At the top of a hand-turned swivel, one part must give a grease seal its running surface and a friction brake its turning face. Heights start at the upper bearing cone, on which the part stands, on a 30 mm shaft. A 35 × 55 × 7 mm lip seal sits from 3 to 10 mm. A stationary brake plate with a 38 mm bore has its upper face at 16 mm, and springs press it upwards with 490 N. A tab washer and nut clamp the part from above at 20 mm. Four fixed 5 mm pins stand past the brake face at (±24, ±24) from the axis. The part turns with the shaft by hand and passes on about 4 N m. Yearly need: 40.

Seal and brake ask for a hard-wearing round part, so this is 42CrMo4, turned and bored from tube, faced to length and ground where the lip runs.

The stem is 35 mm across to suit the seal. A 0.5 mm chamfer at its lower end leads it through the lip, since the seal is already in place when the sleeve comes down. The bore is 30.06 mm, so it slides on by hand, and the nut's clamping carries the 4 N m.

The flange is 58 mm across and 4 mm thick, from 16 to 20 mm. The pins' inner edges lie 31.4 mm from the axis, so the flange clears them by 2.4 mm. Against the plate's 38 mm bore it leaves a ring about 24 mm in mean radius, at about 0.35 MPa, which is gentle on the brake plate. The springs bend the flange at its root with only about 11 MPa. Making flange and stem in one piece keeps the brake face square to the shaft.

The model, in build123d:

```python
"""Seal sleeve. The upper seal runs on its stem, the brake plate under its flange."""

from build123d import *

UP = (Align.CENTER, Align.CENTER, Align.MIN)
LEAD = 0.5  # lead-in chamfer of bores and spigots
SHAFT_D = 30
LAND_D = 35
SLEEVE_L = 20
SLEEVE_BORE = SHAFT_D + 0.06
BRAKE_D = 58
BRAKE_FLANGE_T = 4


def ring(outside, bore, length, edge=0, lead=0):
    with BuildPart() as piece:
        Cylinder(outside / 2, length, align=UP)
        if edge:
            chamfer(piece.edges().filter_by(GeomType.CIRCLE), edge)
        Hole(bore / 2)
        if lead:
            chamfer(piece.edges().filter_by(GeomType.CIRCLE).group_by(SortBy.RADIUS)[0], lead)
    return piece.part


with BuildPart() as sleeve:
    add(ring(LAND_D, SLEEVE_BORE, SLEEVE_L, LEAD, LEAD))
    with Locations((0, 0, SLEEVE_L - BRAKE_FLANGE_T)):
        add(ring(BRAKE_D, LAND_D - 4 * LEAD, BRAKE_FLANGE_T, LEAD))

result = sleeve.part
```
